Design the floor of a benchtop instrument cabinet, 450 mm deep (x) and 520 wide (y), with a rim 19 mm high on which the side panels stand; 200 are needed a year. Measured from its centre, it takes four rubber feet on M5 screws at x ±178, y ±237, a vacuum pump of 13 kg on four M6 rubber mounts at x -104.7 and 90.3, y -220 and -80, and an electrical chassis on six M4 standoffs at x -160, -72 and 177, y -32 and 212. Angle ledges with legs 15 mm high will be spot welded inside the two rims at y ±260, and a channel rib 26 mm wide, 16 high and 429 long will be spot welded to the floor beside the pump, along x at y -55. The rim is in plain sight and is gripped when the machine is lifted, so no sharp edge may be left. The shop has no press tools, and its deburring tumbler takes 300 mm at most.

The ledges are spot welded, so I choose mild steel, DC01, 1.5 mm thick. It is laser cut, folded and powder coated after welding. Folding the rim up 19 mm stiffens the sheet's edges without a separate frame. The middle of the floor is too limp for the pump by itself, and relies on the welded rib.

At front and rear the rim returns inward by a 10 mm lip, which turns the cut edge away from the hands. The two side rims have no lip, so the ledges can lie flat against them. The lips are folded first, then the walls. The corners aren't welded; they keep a 0.5 mm gap and their bend reliefs.

At 450 x 520 mm the tray doesn't fit the tumbler, so its rim edges are brushed to a break of 0.3 mm. The floor has four 6.4 mm holes for clinch nuts, which take the foot screws from below, four of 6.6 mm for the pump mounts and six of 4.5 mm for the standoffs.

The model, in CadQuery:

```python
"""Tray."""

import cadquery as cq

DEPTH = 450
WIDTH = 520
FEET = [(x, y) for y in (-237, 237) for x in (-178, 178)]
PAN, LIP = 19, 10  # height of the folded rim, and depth of its returned lips
SHEET, BEND_R = 1.5, 1.2
CORNER_GAP = 0.5  # the corners keep their bend reliefs
EDGE_BREAK = 0.3  # brushed on the rim's cut edges, as the tray is too big for the tumbler
CX, CY = -11, -81
PORT = (-34, -52)
KF_WEB = 3.9
KF_ARM = 40
HOSE_L = 100
PUMP_INLET = (150, 17)
PUMP_FEET = [(x, y) for x in (-97.5, 97.5) for y in (-70, 70)]
MANIFOLD_X, MANIFOLD_Y = CX + PORT[0], CY + PORT[1]
HOSE_X = MANIFOLD_X + KF_ARM + KF_WEB
INLET_X = HOSE_X + HOSE_L + KF_WEB + KF_ARM
PUMP_X = INLET_X - PUMP_INLET[0]
PUMP_Y = MANIFOLD_Y - PUMP_INLET[1]
CHASSIS_SCREWS = [(x, y) for x in (-160, -72, 177) for y in (-32, 212)]
CLEAR = {3: 3.4, 4: 4.5, 5: 5.5, 6: 6.6}
CLINCH = {3: (4.2, 6.3), 4: (5.4, 7.9), 5: (6.4, 8.7)}  # shank and body of the clinch nuts
UP = (True, True, False)


def shifted(points, by):
    return [(u + by[0], v + by[1]) for u, v in points]


def block(length, width, height, z=0):
    """A block centred on the Z axis, standing on the height z."""
    return cq.Workplane("XY", origin=(0, 0, z)).box(length, width, height, centered=UP)


def pan(length, width, edge):
    """A folded pan on z = 0, with lips returned at both ends. The walls run on to close the corners."""
    bend = BEND_R + SHEET

    # floor and side walls
    sides = (
        block(length - 2 * bend, width, PAN)
        .edges("|X and <Z").fillet(bend)
        .cut(block(length, width - 2 * SHEET, PAN, SHEET).edges("|X and <Z").fillet(BEND_R))
    )

    # floor and end walls, with their lips
    ends = (
        block(length, width - 2 * (bend + CORNER_GAP), PAN)
        .edges("|Y").fillet(bend)
        .cut(block(length - 2 * SHEET, width, PAN - 2 * SHEET, SHEET).edges("|Y").fillet(BEND_R))
        .cut(block(length - 2 * LIP, width, PAN, PAN / 2))
    )

    ear = (bend + CORNER_GAP, PAN - bend - CORNER_GAP)
    corners = cq.Workplane("XY", origin=(0, 0, ear[0]))
    side_ears = corners.pushPoints([(0, s * (width - SHEET) / 2) for s in (-1, 1)]).box(
        length, SHEET, PAN - ear[0], centered=UP
    )
    end_ears = corners.pushPoints([(s * (length - SHEET) / 2, 0) for s in (-1, 1)]).box(
        SHEET, width - 2 * (SHEET + CORNER_GAP), ear[1] - ear[0], centered=UP
    )
    part = sides.union(ends).union(side_ears).union(end_ears)

    # all round the rim; no finger reaches into the bend reliefs
    return (
        part.faces()
        .filter(lambda face: any(abs(e.Length() - SHEET) < 0.01 for e in face.Edges()))
        .edges()
        .filter(lambda e: e.Length() > 2 * bend)
        .chamfer(edge)
    )


result = (
    pan(DEPTH, WIDTH, EDGE_BREAK)
    .copyWorkplane(cq.Workplane("XY", origin=(0, 0, SHEET)))
    .pushPoints(FEET)
    .hole(CLINCH[5][0], SHEET)
    .pushPoints(shifted(PUMP_FEET, (PUMP_X, PUMP_Y)))
    .hole(CLEAR[6], SHEET)
    .pushPoints(CHASSIS_SCREWS)
    .hole(CLEAR[4], SHEET)
)
```
